- A swinging screen in a litter drum. Grains up to 4 mm pass, clumps from 15 mm don't. 5.1 kg of litter crosses it in each cycle.
- Datum: hinge line along Y, y = 0 in the drum's middle. Pins of 7 mm, 14 mm long, point inward from roots at y = -170 and 176.
- It swings 20° by its own weight. Shut, its free edge meets the drum's curved wall, 166 mm from the hinge at y = 0.
- Open, it lies on two fingers near the end walls, which reach 64 mm from the hinge. The fingers are on its chamber side; the pocket for clean litter is on the other. Side walls run from the hinge line and the fingers toward the chamber, at y = ±178 by the hinge and ±193 at the fingers' tips.
- A cat's claw pulls it with 30 N, any way but mostly downward.
- The owner takes it off without tools, through a 245 mm hole, and must not be able to fit it the wrong way round.
- Wet, gritty. 30,000 needed yearly.

Between 4 mm grains and 15 mm clumps I choose 11 mm square openings, set as diamonds, with 2.6 mm bars. The plate is ABS, 2.4 mm thick. The mould parts in mid-plate, where its halves shut off in the mesh.

A mesh this open needs a frame: two beams 16 mm high, parallel to the hinge, and ribs 10 mm high across them, all on the pocket side. The far edge follows the drum's wall, so no clump slips round it.

Two clips turn on the pins. Their throats are about 6.1 mm, so they spring 0.9 mm over a 7 mm pin and come off by hand. They open toward the pocket; weight, litter and a downward claw bear on their closed sides. A pull the worst way may still unclip the sieve at about 30 N. The clips sit at unequal distances from the middle, to match the pins, so the sieve fits one way only. Ears start 36 mm from the hinge and rest on the fingers.

The model, in build123d:

```python
"""Sieve. Lies on XY with its hinge along Y and its pocket side up. When shut, its free edge meets the shell. A pull on its hinge edge along -Z takes it off its pins."""

from functools import cache
from math import cos, radians, sin, sqrt, tan
from build123d import *

DRUM_R = 239
DRUM_ARCS = ((950, 5), (260, 22), (62, 88))  # the end walls run on as 2 degree cones, for draft
END_Y = 197  # end wall, at the edge of the gear's flange
WALL = 2.3
THIN = 2.2  # wall of the pieces inside
RIB = 1.4
DRAFT = 0.6
FAR = 260  # beyond the drum
POCKET_D = 150  # from the axis, well outside the entrance
POCKET_ANGLES = (35, 70)  # the ways its two flats face
CHUTE_Y = (193, 178.5, 112)
HINGE_OUT, KNUCKLE_R, KNUCKLE_L = 30, 5.5, 14
LUG_Y = {-1: 170, 1: 176}  # the knuckles are unequal, so that the sieve fits one way only
CLIP_LEAD = 1
FINGER = (9, 64)
EAR_X = 36
PIN_D = 7
PIN_PLAY = 0.5
END_PLAY = 1
THROAT = 6.1
SIEVE_SHUT = -61
SIEVE_T, MESH, BAR = 2.4, 11, 2.6
SIEVE_RIBS, SIEVE_RIB_X, SIEVE_RIB_H = (-9, 0, 9), 140, 10  # the rows of the mesh that carry a rib, and where these end
BEAM_X, BEAM_COLUMN, BEAM_Y, BEAM_T, BEAM_H = 8.5, 10, 168, 2.2, 16  # frame behind the mesh
SIEVE_BORDER = 12  # from its edge to the middle of an opening
ENDS = (-1, 1)  # gear, entrance
DOWN = (Align.CENTER, Align.CENTER, Align.MAX)


def polar(r, angle):
    return r * cos(radians(angle)), r * sin(radians(angle))


def facing(angle, origin=(0, 0, 0)):
    """A plane whose normal points at this angle round the axis; its y is the drum's."""
    x, z = polar(1, angle)
    return Plane(origin, x_dir=(z, 0, -x), z_dir=(x, 0, z))


def profile(radius, arcs, inset):
    """Points (y, r) on a run of tangent arcs, from the crown to the start of the end wall."""
    y, r, start, points = 0, radius - inset, 0, [(0, radius - inset)]
    for size, end in arcs:
        size -= inset
        for slope in (start + (end - start) * k / 6 for k in range(1, 7)):
            points.append((y + polar(size, slope)[1] - polar(size, start)[1], r + polar(size, slope)[0] - polar(size, start)[0]))
        (y, r), start = points[-1], end
    return points


HINGE = facing(POCKET_ANGLES[0]).from_local_coords((HINGE_OUT, 0, POCKET_D + THIN / 2))
SIEVE_SHUT_PLANE = facing(SIEVE_SHUT + 90, HINGE)


@cache
def barrel(inset=0, radius=DRUM_R, arcs=DRUM_ARCS, drop=0):
    """The drum's solid body, so far inside its skin."""
    points, slope = profile(radius, arcs, inset), arcs[-1][1]
    tip = points[-1][0] + points[-1][1] / tan(radians(slope))
    along, down = polar(1, slope)
    with BuildPart() as body:
        with BuildSketch(Plane((0, 0, -drop), x_dir=(0, 1, 0), z_dir=(-1, 0, 0))):
            with BuildLine():
                skin = Spline([(-y, r) for y, r in points[:0:-1]] + points, tangents=((along, down), (along, -down)), tangent_scalars=(1, 1))
                Polyline(skin @ 1, (tip, 0), (-tip, 0), skin @ 0)
            make_face()
        revolve(axis=Axis((0, 0, -drop), (0, 1, 0)))
    return body.part


def peg(d, length, draft=DRAFT):
    """A round boss or core pin that is d across on z = 0 and widens down to -length; a negative draft narrows it."""
    with BuildPart() as body:
        Cone(d / 2 + length * tan(radians(draft)), d / 2, length, align=DOWN)
    return body.part


def blade(length, height, thickness=RIB):
    """A drafted rib along x, whose top edge lies on z = 0."""
    with BuildPart() as rib:
        with BuildSketch():
            Rectangle(length, thickness)
        with BuildSketch(Plane.XY.offset(-height)):
            Rectangle(*(size + 2 * height * tan(radians(DRAFT)) for size in (length, thickness)))
        loft(ruled=True)
    return rib.part


room = section(SIEVE_SHUT_PLANE.location.inverse() * barrel(WALL), Plane.XY.offset(SIEVE_T / 2))
row, face = (MESH + BAR) / sqrt(2), SIEVE_T / 2
chute = lambda x: CHUTE_Y[1] - 3 + (CHUTE_Y[0] - CHUTE_Y[1]) * x / FINGER[1]
with BuildPart() as sieve:
    with BuildSketch(Plane.XY.offset(face)) as outline:
        add(Pos(0, 0, -face) * room)
        with Locations((-KNUCKLE_R, 0)):
            Rectangle(FAR, 2 * (END_Y - WALL - 3), align=(Align.MIN, Align.CENTER), mode=Mode.INTERSECT)
        # Room for the pocket wall's fingers and knuckles, and for the clips to spring
        for end in ENDS:
            side, back = LUG_Y[end] - END_PLAY, KNUCKLE_R + 1
            corners = [(-back, side - KNUCKLE_L - 2), (KNUCKLE_R - 1, side - KNUCKLE_L - 2), (KNUCKLE_R - 1, side), (back, side), (back + 4, chute(back + 4)),
                       (EAR_X, chute(EAR_X)), (EAR_X, FAR), (-back, FAR)]
            Polygon(*[(x, end * y) for x, y in corners][::end], align=None, mode=Mode.SUBTRACT)
        # Diamond mesh; grains pass it, clumps don't
        plate = outline.face()
        grid = [(i * row, j * row, 0) for i in range(2, 18) for j in range(-16, 17) if (i + j) % 2 and j not in SIEVE_RIBS and i != BEAM_COLUMN]
        with Locations([p for p in grid if plate.is_inside(p) and plate.outer_wire().distance_to(p) > SIEVE_BORDER]):
            Rectangle(MESH, MESH, rotation=45, mode=Mode.SUBTRACT)
    extrude(amount=-SIEVE_T)
    # Frame: two beams along the hinge, and ribs across them
    with Locations([Pos(x, 0, face + BEAM_H) * Rot(0, 0, 90) for x in (BEAM_X, BEAM_COLUMN * row)]):
        add(blade(2 * BEAM_Y, BEAM_H + 0.5, BEAM_T - 0.2))
    for y, tip in [(j * row, SIEVE_RIB_X) for j in SIEVE_RIBS] + [(end * (BEAM_Y - 2), BEAM_COLUMN * row) for end in ENDS]:
        with Locations(((BEAM_X + tip) / 2, y, face + SIEVE_RIB_H)):
            add(blade(tip - BEAM_X, SIEVE_RIB_H + 0.5, RIB + 0.2))
    # Clips that snap over the pins and turn on them. They open toward the pocket, so that weight, litter and a raking claw bear on their closed sides
    for end in ENDS:
        mouth = Plane((0, end * (LUG_Y[end] - END_PLAY), 0), x_dir=(0, 0, -1), z_dir=(0, end, 0))
        with Locations(mouth):
            Cone(KNUCKLE_R, KNUCKLE_R - CLIP_LEAD, CLIP_LEAD, align=DOWN)
            with Locations((0, 0, -CLIP_LEAD)):
                Cylinder(KNUCKLE_R, KNUCKLE_L - CLIP_LEAD, align=DOWN)
            add(peg(PIN_D + PIN_PLAY + 0.15, KNUCKLE_L, -DRAFT), mode=Mode.SUBTRACT)
        for depth, gap in ((0, THROAT + 0.15), (KNUCKLE_L, THROAT - 0.15)):
            with BuildSketch(mouth.offset(-depth)):
                Polygon((0, gap / 2), (-2.6, gap / 2), (-6, gap / 2 + 1.7), (-6, -gap / 2 - 1.7), (-2.6, -gap / 2), (0, -gap / 2), align=None)
        loft(ruled=True, mode=Mode.SUBTRACT)

result = sieve.part
```
